A bracket that hangs one end of a power strip on a 19-inch rack rail; the same piece should serve left and right.

- Datum: the housing's flat end is x = 0, its front is z = 0, and its centreline is y = 0.
- Housing end: 41 mm wide and 43 mm deep. It takes No. 4 screws at y = ±16.5, at 10.5 and 32.5 mm behind the front.
- Rail: holes for M6 or 10-32 screws at x = 16.55, y = 0 and ±15.875. The rail's inner edge is at x = 9.
- Limits: nothing beyond x = 25.3; panel height 43.66 mm; between housing and rail, 9 mm.
- Loads: 156 N toward the rear from a pulled cord, 67 N toward the front from a pulled plug.
- It must bond the housing electrically to the rail.
- Dry rooms. 60,000 a year.

At 60,000 a year a progressive die pays, so the ear is one bent strip of 1.5 mm galvanised steel, powder coated with its contact faces masked.

The rearward pull governs. The flange bears on the rail's edge, 8.25 mm from the middle of the leg. There the round ends of the three slots take 16.4 mm of the 42 mm width and leave 25.6 mm: 156 x 8.25 / (25.6 x 1.5² / 6) = 134 MPa, below the 200 MPa or so at which mild steel yields. The bend, 36 mm wide between its two 3 mm radius reliefs, has a shorter lever and is stressed less.

Three slots, 15 x 6.5 mm, let an M6 screw sit up to 4.5 mm either side of x = 15, which covers the rail's holes with room for racks that are out of true.

The leg is 38.5 mm long. A notch 25 mm wide leaves a strip 8 mm wide on each side, with the lower screws on its centre. Countersinks of 82° leave the screw heads flush. The ear is symmetrical about y = 0, so turning it round suits the other end.

CAD program (CadQuery, mm):

```python
"""Rack ear. The flange runs along +x with its top at z = 0; the leg hangs against x = 0."""

import math

import cadquery as cq

RACK_W, RACK_PITCH = 482.6, 15.875
EAR_W, EAR_T, EAR_BEND_R, EAR_CORNER_R, EAR_RELIEF_R = 42, 1.5, 1.5, 3, 3
EAR_SLOT_X, EAR_SLOT_L, EAR_SLOT_W = 15, 15, 6.5
LEG_L, LEG_CORNER_R = 38.5, 1
NOTCH_W, NOTCH_TOP, NOTCH_R = 25, 12.5, 6
SINK_D, SINK_ANGLE, SCREW_HOLE_D = 5.7, 82, 4
BODY_L = 432
BODY_H = 43
BODY_W = 41
PORT_Y, PORT_PITCH = 16.5, 22
EAR_L = (RACK_W - BODY_L) / 2
PORTS = [(y, (BODY_H + z) / 2) for y in (-PORT_Y, PORT_Y) for z in (-PORT_PITCH, PORT_PITCH)]

bend = EAR_BEND_R + EAR_T

flange = (
    cq.Workplane("XY", origin=(bend, 0, -EAR_T))
    .box(EAR_L - bend, EAR_W, EAR_T, centered=(False, True, False))
    .edges("|Z and >X")
    .fillet(EAR_CORNER_R)
    .rarray(1, EAR_W, 1, 2)
    .circle(EAR_RELIEF_R)
    .cutBlind(EAR_T)
    .center(EAR_SLOT_X - bend, 0)
    .rarray(1, RACK_PITCH, 1, 3)
    .slot2D(EAR_SLOT_L, EAR_SLOT_W)
    .cutBlind(EAR_T)
)

s = math.sqrt(0.5)
corner = (
    cq.Workplane("XZ")
    .moveTo(bend, 0)
    .lineTo(bend, -EAR_T)
    .threePointArc((bend - EAR_BEND_R * s, -bend + EAR_BEND_R * s), (EAR_T, -bend))
    .lineTo(0, -bend)
    .threePointArc((bend - bend * s, -bend + bend * s), (bend, 0))
    .close()
    .extrude(EAR_W / 2 - EAR_RELIEF_R, both=True)
)

notch = (
    cq.Workplane("YZ", origin=(0, 0, -NOTCH_TOP - LEG_L))
    .box(NOTCH_W, LEG_L, EAR_T, centered=(True, False, False))
    .edges("|X")
    .fillet(NOTCH_R)
)
leg = (
    cq.Workplane("YZ", origin=(0, 0, -LEG_L))
    .box(BODY_W, LEG_L - bend, EAR_T, centered=(True, False, False))
    .cut(notch)
    .edges("|X and <Z")
    .fillet(LEG_CORNER_R)
    .center(0, LEG_L - bend)
    .rarray(EAR_W, 1, 2, 1)
    .circle(EAR_RELIEF_R)
    .cutBlind(EAR_T)
)

result = (
    flange.union(corner)
    .union(leg)
    .copyWorkplane(cq.Workplane("YZ", origin=(EAR_T, 0, 0)))
    .pushPoints([(y, z - BODY_H) for y, z in PORTS])
    .cskHole(SCREW_HOLE_D, SINK_D, SINK_ANGLE)
)
```
